Two upright steel side plates, each 10 mm thick with 250 mm between them, form a column for a hospital X-ray arm. Their rear edges need joining at two heights so that the column can't rack; that makes 24 joining pieces a year.

A plastic rear cover lies with its inside 10 mm behind those edges, and is held at each height by two M5 x 12 screws through its 3 mm wall, 95 mm either side of the middle. At the lower height two connector brackets also stand on the piece's front. Each takes two M6 x 12 screws through its 4 mm foot, in a row 35 mm above the cover screws, at 40 and 80 mm either side of the middle. Someone may tug a cable there with 200 N. Indoors, dry.

The cover's inside lies 10 mm behind the side plates, so a flat 10 mm plate laid across their edges fills the space exactly and gives the cover a face to rest on. I make it 270 mm long, flush with the outer faces of both sides, and weld it there.

It is 100 mm high. That gives each joint a weld long enough to resist racking, and leaves 12 mm of metal above the M6 holes.

Mild steel S235 welds to the sides without fuss. The blank is laser-cut; the threads are tapped and the coat goes on after welding. M5 gets 1.8 diameters of thread and M6 gets 1.3, plenty for a 200 N tug.

Both heights get the same piece. The upper one simply leaves its four M6 holes empty, which costs less than keeping two parts apart.

The model, in CadQuery:

```python
"""Column tie."""

import math
import cadquery as cq


def grid(xs, ys):
    return [(x, y) for x in xs for y in ys]


def polar(r, angle):
    return r * math.cos(math.radians(angle)), r * math.sin(math.radians(angle))


def around(centres, pattern):
    return [(x + u, y + v) for x, y in centres for u, v in pattern]


def turned(points, angle, centre=(0, 0)):
    c, s = polar(1, angle)
    return [(centre[0] + x * c - y * s, centre[1] + x * s + y * c) for x, y in points]


STAND_BOLTS = grid((-70,), (-20, 20))
FRAME_HALF = 125
FRAME_T = 10
TIE_ZS = (230, 720)
COLUMN_SOCKETS = grid((-60, 60), (195,))

BACK_POSTS = grid((-95, 95), TIE_ZS)

tie = (
    cq.Workplane("XY")
    .box(2 * (FRAME_HALF + FRAME_T), 100, FRAME_T, centered=(True, True, False))
    .faces(">Z")
    .workplane(origin=(0, 0, FRAME_T))
    .pushPoints([(y, 0) for y, z in BACK_POSTS if z == TIE_ZS[0]])
    .hole(5)
    .faces(">Z")
    .workplane(origin=(0, -TIE_ZS[0], FRAME_T))
    .pushPoints(around(COLUMN_SOCKETS, turned(STAND_BOLTS, -90)))
    .hole(6)
)

result = tie
```
